This is the rear half of a round infrared handset that also recharges a toy; 120,000 a year. From the centre of its outer face, Y toward the emitter: the front half meets it 17.2 mm up on a 72 mm circle, with 3.8 mm bosses for 1.7 × 7 mm screws at (±17.5, ±24) and a 5 mm emitter in the seam. A circuit board's underside lies at 15.3 mm, and thumbs press it down at (−18.5, −1) and (15, −1). Three AAA cells (10.5 × 44.5 mm) need 4.5 mm more length for contacts. Their door, 51.7 × 35.9 × 1.4 mm, has 5 mm tongues at X ±20.5 on its −Y edge and an M2 screw into a 3 × 4 mm insert at (0, 21.8). At Y −25.6, a 21.5 × 10.9 mm hatch with a 4.2 mm barb at each end covers a 120 mm charging lead, which comes with both plugs fitted.

Everything that hands open faces backward, so I let the whole shape open that way. One half of the mould then forms the cell bay, the lead store and the screw wells in a single ABS piece.

The bay is 49.2 × 33 mm and 12.1 mm deep, which takes three cells side by side with their contacts. On its 1.3 mm roof stand two 2.4 mm posts that stop 0.03 mm under the board, so it bends little under a thumb. Four towers carry the screw heads up to 15.7 mm, and 7 mm screws still leave 5.5 mm in the front's bosses. A lip 1.2 mm high fits inside the front's rim with 0.1 mm of play. At the emitter the notch is round up to the seam, and from there runs straight up through the lip, 5.2 mm wide. A notch that stayed round would close to 4.6 mm at the lip's top, catch the 5 mm emitter as the halves close, and lock in the mould.

The door's tongues enter two windows, and its screw finds the brass insert in a 6 mm boss.

The lead's board plug passes one of the windows in which the hatch's barbs catch. Its wires then slip along a 1 mm slot into a 2.4 mm hole, where a knot takes the pull.

The part in build123d (millimetres):

```python
"""Handset back. With the cell bay and the store for the charging lead.."""

from build123d import *

DRAFT = 1.0
RIB_DRAFT = 0.6
CLEAR_D = 2.0
BOSS_D = 3.8
TOWER_D, TOWER_BORE, TOWER_FLOOR, TOWER_SPIGOT = 5.8, 3.7, 1.5, 1.2  # the screws sit deep in the back
CASE_D = 72
SEAM_Z = 17.2
FACE_T = 1.5
SIDE_T = 1.9
LIP_T = 0.9
LIP_H = 1.2
BACK_EDGE_R = 3
ROCKERS = [(-18.5, -1, 90), (15, -1, 0)]  # x, y, direction
EMITTER_D = 5
PANEL_Z = 15.3
CASE_SCREWS = [(sx * 17.5, sy * 24) for sx in (-1, 1) for sy in (-1, 1)]
CELL_PITCH = 10.9
BAY_L, BAY_W, BAY_Z, BAY_WALL = 49.2, 33, 12.1, 1.3
DOOR_L, DOOR_W, DOOR_T, DOOR_SCREW, DOOR_CUP_D, DOOR_CUP_H, TONGUE_X, TONGUE_W = 52, 36.2, 1.5, (0, 21.8), 6.2, 2.7, 20.5, 5
CAPTIVE_D = 2
INSERT_D, INSERT_L, INSERT_Z, INSERT_BOSS_D = 3, 4, 6.4, 6
STORE_Y, STORE_L, STORE_W, STORE_R, STORE_Z = -25.6, 20, 9.4, 2, 12  # holds the charging lead
HATCH_LIP = 0.9
NAIL_W = 7
NAIL_L = 2.2
SNAP_Z = 8
LEAD_HOLE_X = -7
LEAD_HOLE_D = 2.4
SNAP_WINDOW_W, LEAD_SLOT_W = 5.6, 1  # the lead's board plug passes a window, and its wires a slot from there to their hole
STANDING = (Align.CENTER, Align.CENTER, Align.MIN)


def up(z):
    return Plane.XY.offset(z)


def down(z):
    """Faces down; its Y is the piece's -Y."""
    return Plane((0, 0, z), x_dir=(1, 0, 0), z_dir=(0, 0, -1))


def both_sides(x, y):
    return [(x, -y), (x, y)]


def emitter_notch():
    """Round up to the seam, then straight up through the lip, so that the emitter passes as the halves close."""
    with BuildPart() as notch:
        with BuildSketch(Plane((0, CASE_D / 2 - 3.5, SEAM_Z), x_dir=(0, 0, 1), z_dir=(0, 1, 0))):
            SlotCenterPoint((LIP_H + 2, 0), (0, 0), EMITTER_D + 0.2)
        extrude(amount=5)
    return notch.part


def door_outline(more=0.0):
    with BuildSketch() as outline:
        RectangleRounded(DOOR_L + 2 * more, DOOR_W + 2 * more, 1.5 + more)
        with Locations(DOOR_SCREW):
            Circle(DOOR_CUP_D / 2 + more)
            Rectangle(DOOR_CUP_D + 2 * more, 5, align=(Align.CENTER, Align.MAX))
    return outline.face()


def tongue_windows():
    return [Solid.make_box(TONGUE_W + 0.6, 4.2, 3, Plane((s * TONGUE_X - TONGUE_W / 2 - 0.3, -BAY_W / 2 - 3.7, FACE_T))) for s in (-1, 1)]


def store_outline(more=0.0):
    with BuildSketch() as outline:
        with Locations((0, STORE_Y)):
            RectangleRounded(STORE_L + 2 * more, STORE_W + 2 * more, STORE_R + more)
    return outline.face()


def hatch_seat(more=0.0):
    """With the notch for a finger nail, toward the rim."""
    with BuildSketch() as outline:
        add(store_outline(HATCH_LIP + more))
        with Locations((0, STORE_Y - STORE_W / 2 - HATCH_LIP)):
            RectangleRounded(NAIL_W + 2 * more, 2 * (NAIL_L + more), 1.5 + more)
    return outline.face()


def snap_windows():
    """Over the store's end walls, on whose edges the hatch's barbs catch."""
    return [Solid.make_box(2.5, SNAP_WINDOW_W, STORE_Z, Plane((s * (STORE_L / 2 + 0.75) - 1.25, STORE_Y - SNAP_WINDOW_W / 2, SNAP_Z))) for s in (-1, 1)]


r, roof = CASE_D / 2, BAY_Z + BAY_WALL
with BuildPart() as back:
    with BuildSketch(Plane.XZ) as section:
        Polygon((0, 0), (r - 0.4, 0), (r, SEAM_Z), (r - LIP_T - 0.1, SEAM_Z), (r - LIP_T - 0.1, SEAM_Z + LIP_H), (r - SIDE_T, SEAM_Z + LIP_H),
                (r - SIDE_T - 0.2, FACE_T), (0, FACE_T), align=None)
        fillet(section.vertices().group_by(Axis.Y)[0].sort_by(Axis.X)[-1], BACK_EDGE_R)
        fillet(section.vertices().filter_by_position(Axis.Y, FACE_T, FACE_T).sort_by(Axis.X)[-1], 1.2)
    revolve(axis=Axis.Z)
    # what rises from the floor: bay, door ledge, towers, lead store and hatch ledge
    with BuildSketch(down(roof)):
        RectangleRounded(BAY_L + 2 * BAY_WALL, BAY_W + 2 * BAY_WALL, 1.3)
    extrude(amount=roof - FACE_T, taper=-RIB_DRAFT)
    extrude(Pos(0, 0, FACE_T) * door_outline(BAY_WALL), amount=BAY_WALL, dir=(0, 0, 1))
    for at, d, z0, z1 in ((DOOR_SCREW, DOOR_CUP_D + 2.4, FACE_T, DOOR_CUP_H + BAY_WALL), (DOOR_SCREW, INSERT_BOSS_D, DOOR_CUP_H, INSERT_Z + INSERT_L),
                          *((p, TOWER_D + 0.5, FACE_T, SEAM_Z + TOWER_SPIGOT) for p in CASE_SCREWS), *((p[:2], 2.4, roof, PANEL_Z - 0.03) for p in ROCKERS)):
        with BuildSketch(up(z0)):
            with Locations(at):
                Circle(d / 2)
        extrude(amount=z1 - z0, taper=DRAFT)
    extrude(Pos(0, 0, FACE_T) * store_outline(BAY_WALL), amount=STORE_Z + BAY_WALL - FACE_T, dir=(0, 0, 1), taper=RIB_DRAFT)
    extrude(Pos(0, 0, FACE_T) * hatch_seat(BAY_WALL), amount=BAY_WALL, dir=(0, 0, 1))
    # and their hollows, from the back
    with BuildSketch(down(BAY_Z)):
        Rectangle(BAY_L, BAY_W)
    extrude(amount=BAY_Z, taper=-RIB_DRAFT, mode=Mode.SUBTRACT)
    extrude(door_outline(), amount=DOOR_T, dir=(0, 0, 1), mode=Mode.SUBTRACT)
    with Locations(DOOR_SCREW):
        Cylinder(DOOR_CUP_D / 2, DOOR_CUP_H, align=STANDING, mode=Mode.SUBTRACT)
        Cylinder(CAPTIVE_D / 2 + 0.15, INSERT_Z, align=STANDING, mode=Mode.SUBTRACT)
        with Locations((0, 0, INSERT_Z + INSERT_L)):
            Hole(INSERT_D / 2, INSERT_L)
    add(tongue_windows(), mode=Mode.SUBTRACT)
    extrude(hatch_seat(), amount=DOOR_T, dir=(0, 0, 1), mode=Mode.SUBTRACT)
    extrude(Pos(0, 0, DOOR_T) * store_outline(), amount=STORE_Z - DOOR_T, dir=(0, 0, 1), taper=RIB_DRAFT, mode=Mode.SUBTRACT)
    add(snap_windows(), mode=Mode.SUBTRACT)
    with BuildSketch():
        with Locations(*CASE_SCREWS):
            Circle(TOWER_BORE / 2 + 0.25)
    extrude(amount=SEAM_Z - TOWER_FLOOR, taper=DRAFT, mode=Mode.SUBTRACT)
    with Locations(up(SEAM_Z)), Locations(*CASE_SCREWS):
        Cylinder(BOSS_D / 2 + 0.1, 3, align=STANDING, mode=Mode.SUBTRACT)
        Hole(CLEAR_D / 2, TOWER_FLOOR)
    # ribs between the cells, and the lips that the contacts slide behind
    with BuildSketch(down(BAY_Z)):
        with Locations(*both_sides(0, CELL_PITCH / 2)):
            Rectangle(30, 1.1)
    extrude(amount=2.5, taper=DRAFT)
    with BuildSketch(down(BAY_Z)):
        for s in (-1, 1):
            with Locations(*both_sides(s * (BAY_L / 2 - 1.52), BAY_W / 2), (s * (BAY_L / 2 - 1.52), -s * CELL_PITCH / 2)):
                Rectangle(1.04, 3.2)
            with Locations((s * (BAY_L / 2 - 0.4), -s * CELL_PITCH / 2)):
                Rectangle(1.4, 1.1)
    extrude(amount=3)
    # ways through: the contacts' tags, the lead
    with BuildSketch(up(BAY_Z)):
        with Locations(*[(s * (BAY_L / 2 - 0.5), s * CELL_PITCH) for s in (-1, 1)]):
            Rectangle(1, 2.6)
    extrude(amount=BAY_WALL, mode=Mode.SUBTRACT)
    with BuildSketch(up(STORE_Z)):
        with Locations((LEAD_HOLE_X, STORE_Y)):
            Circle(LEAD_HOLE_D / 2)
            Rectangle(STORE_L / 2 + LEAD_HOLE_X, LEAD_SLOT_W, align=(Align.MAX, Align.CENTER))
    extrude(amount=BAY_WALL, mode=Mode.SUBTRACT)
    add(emitter_notch(), mode=Mode.SUBTRACT)

result = back.part
```
